Three large servo motors on each robot carry an encoder on their back end, open to dust and knocks until it is covered. Datum: the motor's axis and the gasket's outer face, z away from the motor.

- Motor's end: an octagon 172 across flats.
- Encoder: 112 across, 60 high.
- Four M5 threads on a 150 circle, at 0, 90, 180 and 270°; a flat gasket seals the joint.
- On one motor of the three, 8 mm hexagon standoffs take the place of the screws and carry a fan; they must find a firm seat.
- Flame-retardant, and not conductive.
- Fitters remove it to change an encoder.
- 1,200 a year.

At 1,200 a year a mould pays, and one moulding gives cover, screw seats and sealing rim together. PC-ABS V0 is tough, insulating and flame-retardant.

The foot is an octagon of 172, flush with the motor, and 15 high. From it rises a round dome, 128 across and 75 high in all. The dome leaves nearly 4 round the encoder at its tightest and 12 above it. Being narrower than the screw circle, it leaves a flat shoulder for screw heads or standoffs.

Under that shoulder four hollow bosses reach down to the gasket. They carry the clamping force straight through, so the shoulder doesn't bend. Outer walls are 3 throughout, with 1.5° of draft. The hollow corners have 1.5 of radius outside at the dome's foot, 3 inside under shoulder and crown, and 0.8 at the bosses' roots. The sprue sits in the middle of the crown, so the melt reaches all sides evenly.

CAD program (CadQuery, mm):

```python
"""Main encoder cap."""

import math
import cadquery as cq

DRAFT = 1.5
SLOPE = math.tan(math.radians(DRAFT))

CAP_AF, CAP_BOLTS = 172, 150
CAP_WALL = 3
CAP_FILLET, BOSS_FILLET = CAP_WALL / 2, 0.8  # inside corners between walls, and at the roots of the screw bosses

brake = 215
band, top = 230 - brake, 290 - brake
cap_screws = [(CAP_BOLTS / 2, 0), (0, CAP_BOLTS / 2), (-CAP_BOLTS / 2, 0), (0, -CAP_BOLTS / 2)]


def octagon(across, radius):
    corner = across / 2 / math.cos(math.pi / 8)
    return cq.Sketch().regularPolygon(corner, 8, 22.5).vertices().fillet(radius)


def slab(across, radius, height, edge):
    """A cast octagonal plate with draft from z = 0 up, its upper rim rounded by edge."""
    inset = height * SLOPE
    upper = octagon(across - 2 * inset, radius - inset).moved(cq.Location((0, 0, height)))
    return (
        cq.Workplane("XY")
        .placeSketch(octagon(across, radius), upper)
        .loft(ruled=True)
        .faces(">Z")
        .edges()
        .fillet(edge)
    )


def puck(d, z0, z1, edge):
    """A round cast boss, d across at z0."""
    height = z1 - z0
    cone = cq.Solid.makeCone(d / 2, d / 2 - height * SLOPE, height, cq.Vector(0, 0, z0))
    return cq.Workplane(obj=cone).faces(">Z").edges().fillet(edge)


def at_screws(r0, r1):
    cone = cq.Solid.makeCone(r0, r1, band)
    return cq.Workplane("XY").pushPoints(cap_screws).eachpoint(lambda loc: cone.moved(loc))


def is_boss_root(edge):
    c = edge.Center()
    return c.z > band - CAP_WALL - 1 and any(math.hypot(c.x - x, c.y - y) < 6 for x, y in cap_screws)


outside = (
    slab(CAP_AF, 14, band, 6)
    .union(puck(CAP_BOLTS - 22, band - 5, top, 6))
    .edges(cq.selectors.NearestToPointSelector((0, 0, band)))
    .fillet(CAP_FILLET)
)

inside = (
    slab(CAP_AF - 2 * CAP_WALL, 11, band - CAP_WALL, 3)
    .union(puck(CAP_BOLTS - 22 - 2 * CAP_WALL, band - 8, top - CAP_WALL, 3))
    .edges(cq.selectors.NearestToPointSelector((0, 0, band - CAP_WALL)))
    .fillet(CAP_FILLET + CAP_WALL)
    .cut(at_screws(4.9, 4.9 + band * 0.01))  # screw bosses
    .edges()
    .filter(is_boss_root)
    .fillet(BOSS_FILLET)
)

result = outside.cut(inside).cut(at_screws(2.75 + band * 0.01, 2.75))
```
